This closes the tail of an automated carrier and holds what people use there. Positions are (x, height) from centre line and floor, seen from inside.

- It fits under a 3 mm deck whose outside is flat at 400 to x = ±252, then slopes down at 27°. Frame sides: x = ±342. The side panels outside them turn in at the foot, to x = ±318.5, at heights of 25 to 26.5. Lowest point: 25.
- Frame threads, M5: x = 0 and ±250, at heights of 175 and 327.
- Isolator at (205, 250): 40 mm knob, M4 on 48 square. Charge socket at (268, 250): 29 mm, M4 on 32 square. Speaker at (-200, 250): M4 on 72 square. Antenna at (-272, 250): M12. Emergency stops at (±272, 362): 22 mm.
- Breakers (x 56 to 112), fuse (152 to 184) and relay (-144 to -76), at heights of about 200 to 290, must be reached without removing it.
- Deck bearers, 30 wide, end behind it at x = ±78 and ±230, from 347 up.
- The electrics need air. 200 a year.

Nearly all the work is holes, which a laser cuts at no extra set-up. I use 1.5 mm DC01, with one bend and white powder coat.

The outline follows the deck 3.5 mm inside its outer face, so the panel tucks under it. The foot is turned in by 20 over a width of 630, which stiffens the edge most likely to be kicked.

For service there is an opening of 276 x 92 centred at (8, 251). It fits between the two rows of frame screws and between speaker and isolator. The breakers and most of the relay are behind it, and a hand reaches across to the fuse. A pressed-in M4 nut on each side, 148 from its middle, takes a lid.

Warm air gathers under the deck, so three groups of three slots, 100 x 5, lie at the top, between the bearers. Five shorter slots let the speaker's sound out. Frame holes are 6.6 for M5, as those threads sit in a weldment.

CAD program (CadQuery, mm):

```python
"""Rear panel. Drawn as seen from inside: x across, y up."""

import math
import cadquery as cq

half_width = 345
deck_z = 400
deck_flat = 252  # half the width of the load face
slope = 27  # of the deck's shoulders
skirt_z = 25  # ground clearance
deck_t = 3
deck_r = 6
skin_t = 1.5  # sheet of this panel and of the side panels
rear_flange = 20
rear_flange_half = 315
rear_screw_xs = (-250, 0, 250)
service_at, service_opening, service_lap = (8, 251), (276, 92), (20, 7)  # the opening's middle and size, and how far its lid laps over each edge
control_hole = 22.3
tube_size = 40
ladder_z, beam_z = 175, 327  # middles of the lower and upper tubes
bearer_xs = (-230, -78, 78, 230)
rear_z, isolator_x, charge_x, speaker_x, antenna_x = 250, 205, 268, -200, -272
isolator, charge, speaker = (60, 60, 50), (44, 44, 30), (84, 84, 32)
tail_stop_x, tail_stop_z = 272, 362  # an emergency stop in each upper corner of the tail, in reach from its side too
SIDES = (1, -1)
CLINCH = {4: (5.4, 7.9), 5: (6.4, 8.7)}  # hole and head of a clinch nut
CLEAR = {3: 3.4, 4: 4.5, 5: 5.5, 6: 6.6, 8: 9, 10: 11}
LOOSE = {4: 5.5, 5: 6.6, 6: 8}  # where the thread lies in a weldment


def tan(a):
    return math.tan(math.radians(a))


half_tube = tube_size / 2
beam_top = beam_z + half_tube
bearer_h = deck_z - deck_t - beam_top


def grid(w, l, at=(0, 0)):
    return [(at[0] + a * w / 2, at[1] + b * l / 2) for b in SIDES for a in SIDES]


def mirrored(half):
    """An outline from its right or left half."""
    return [*half, *[(-x, y) for x, y in half[::-1]]]


def lower_flange(wide, start, end):
    """The turned-in foot of a panel whose outer face is z = 0."""
    return (
        cq.Workplane("YZ", origin=(start, 0, 0))
        .moveTo(skirt_z, wide)
        .lineTo(skirt_z, 2 * skin_t)
        .tangentArcPoint((2 * skin_t, -2 * skin_t))
        .lineTo(skirt_z + wide, 0)
        .lineTo(skirt_z + wide, skin_t)
        .lineTo(skirt_z + 2 * skin_t, skin_t)
        .tangentArcPoint((-skin_t, skin_t))
        .lineTo(skirt_z + skin_t, wide)
        .close()
        .extrude(end - start)
    )


def round_flange_corners(piece):
    return piece.edges("|Y").edges(">Z").fillet(6)


def rear_unit_screws(size, at=(0, 0)):
    return grid(size[0] - 12, size[1] - 12, at)


def lid_screw_points(at=(0, 0)):
    return [(at[0] + s * (service_opening[0] + service_lap[0]) / 2, at[1]) for s in SIDES]


inset = deck_t + 0.5
top, half = deck_z - inset, half_width - inset
flat = deck_flat - inset * tan(slope / 2)
vent_x, vent_y = sum(bearer_xs[2:]) / 2, beam_top + bearer_h / 2

service = (
    cq.Workplane("XY", origin=(*service_at, 0))
    .rect(*service_opening)
    .extrude(skin_t)
    .edges("|Z")
    .fillet(8)
)
flange = round_flange_corners(lower_flange(rear_flange, -rear_flange_half, rear_flange_half))

panel = (
    cq.Workplane("XY")
    .polyline(mirrored([(half, skirt_z + 2 * skin_t), (half, top - (half - flat) * tan(slope)), (flat, top)]))
    .close()
    .extrude(skin_t)
    .edges("|Z")
    .fillet(deck_r)
    .pushPoints([(x, vent_y + dy) for x in (-vent_x, 0, vent_x) for dy in (-11, 0, 11)])
    .slot2D(100, 5)  # vents
    .cutThruAll()
    .pushPoints([(speaker_x, rear_z + dy) for dy in (-20, -10, 0, 10, 20)])
    .slot2D(50, 4)
    .cutThruAll()
    .cut(service)
    .union(flange)
)


def holes(piece, points, d):
    """Holes through the sheet at points."""
    return piece.pushPoints(points).circle(d / 2).cutThruAll()


panel = holes(panel, [(x, z) for x in rear_screw_xs for z in (ladder_z, beam_z)], LOOSE[5])
panel = holes(panel, lid_screw_points(service_at), CLINCH[4][0])
for x, size in ((isolator_x, isolator), (charge_x, charge), (speaker_x, speaker)):
    panel = holes(panel, rear_unit_screws(size, (x, rear_z)), CLEAR[4])
for x, d in ((isolator_x, 42), (charge_x, 30), (antenna_x, 12.5)):
    panel = holes(panel, [(x, rear_z)], d)
panel = holes(panel, [(s * tail_stop_x, tail_stop_z) for s in SIDES], control_hole)

result = panel
```
